In an electric gripper, two hardened steel racks slide on a flat plate between body and head. That plate is your part. Measure from the gripper's axis; the jaws move along y.

Each rack's sliding face is 42 mm long and lies from x = 7.2 to 17.5 mm (the other one opposite), with 10 mm of travel inside a 52 mm channel. Its teeth are cut 1.8 mm deep into the inner edge, and two 6 mm screw recesses open in the half that a grip presses down. A fingertip pushes with up to 200 N, 105 mm above the rack's middle, and tilts the rack onto the plate. Grease is filled once.

A pinion 17.6 mm across stands on the axis when the plate is lowered on. Four M3 screws at (±22.5, ±18) and two 3 mm dowels at (22.5, 10) and (-22.5, -10) pass through. Around the plate lies a light band 3 mm thick, which must not be crushed: its opening is 53.4 x 52.4 mm with corners on a 65.4 mm circle, and a 6.6 mm wide tab reaches in at y = 0 to x = 17.7.

2,000 a year.

This is a bearing surface first. The fingertip's 200 N × 0.105 m = 21 Nm presses one end of the rack down. Over two thirds of its length that makes 21 / 0.028 = 750 N, on about half the rack's face. Of its 10.3 × 21 = 216 mm² the screw recesses take 57 and the tooth gaps 10, which leaves about 150: 750 / 150 = 5 MPa, and about twice that at the rack's very end. Phosphor bronze takes this against hardened steel, and keeps running if the grease gets thin.

The plate is there so that the screws clamp through metal and not through plastic. At 3 mm, like the light band, a sheet 0.1 mm under size would leave the clamp on the band. So the plate is 3.2 mm thick, which covers 0.1 mm of error in each. The band keeps about 0.2 mm of play, and head and racks stand 0.2 mm higher, which pinion, screws and dowels allow.

Its outline, 53 x 52 mm with corners on a 65 mm circle, leaves 0.2 mm to the band and covers the racks' whole 52 mm of channel. A notch for the band's tab ends at x = 17.5 mm, where the rack's face ends too. The centre hole of 19 mm passes over the pinion.

All six small holes are 3.4 mm. The plate needs no exact place, since the racks slide over it freely. It is laser cut from sheet and tumbled, which takes off the burrs.

The part in build123d (millimetres):

```python
"""Gripper guide plate. The racks slide on it, and the head's screws clamp it in place of the light band."""

from build123d import *

CLEARANCE = {3: 3.4, 4: 4.5, 5: 5.5, 6: 6.6, 8: 9, 10: 11}
BODY_Z = 105
BAND_Z = 108
PLATE_PROUD = 0.2  # over the light band, so that the clamp stays on metal
PINION_ROOM = 19
RACK_L = 42
STROKE = 10
GUIDE_PLATE = (53, RACK_L + STROKE, 65)
BAND_TAB = 7
HEAD_SCREWS = (45, 36)
HEAD_DOWELS = [(22.5, 10), (-22.5, -10)]
BAND_LEAD = (21, 0)


def grid(x, y):
    return [(i * x / 2, k * y / 2) for i in (-1, 1) for k in (-1, 1)]


def at_height(points, z):
    return [Pos(x, y, z) for x, y in points]


DOWN = (Align.CENTER, Align.CENTER, Align.MAX)


def drill(places, d, depth):
    with Locations(*places):
        Cylinder(d / 2, depth, align=DOWN, mode=Mode.SUBTRACT)


def squared_circle(x, y, d):
    with BuildSketch() as outline:
        Circle(d / 2)
        Rectangle(x, y, mode=Mode.INTERSECT)
    return outline.sketch


def guide_plate_outline(play=0):
    """Notched for the tab that carries the light band's leads."""
    with BuildSketch() as outline:
        add(squared_circle(*(size + play for size in GUIDE_PLATE)))
        with Locations((BAND_LEAD[0] + BAND_TAB / 2, 0)):
            SlotCenterToCenter(BAND_TAB, BAND_TAB - play, mode=Mode.SUBTRACT)
    return outline.sketch


thickness = BAND_Z - BODY_Z + PLATE_PROUD
with BuildPart() as piece:
    extrude(guide_plate_outline(), thickness)
    drill(at_height([(0, 0)], thickness), PINION_ROOM, thickness)
    drill(at_height(grid(*HEAD_SCREWS) + HEAD_DOWELS, thickness), CLEARANCE[3], thickness)

result = piece.part
```
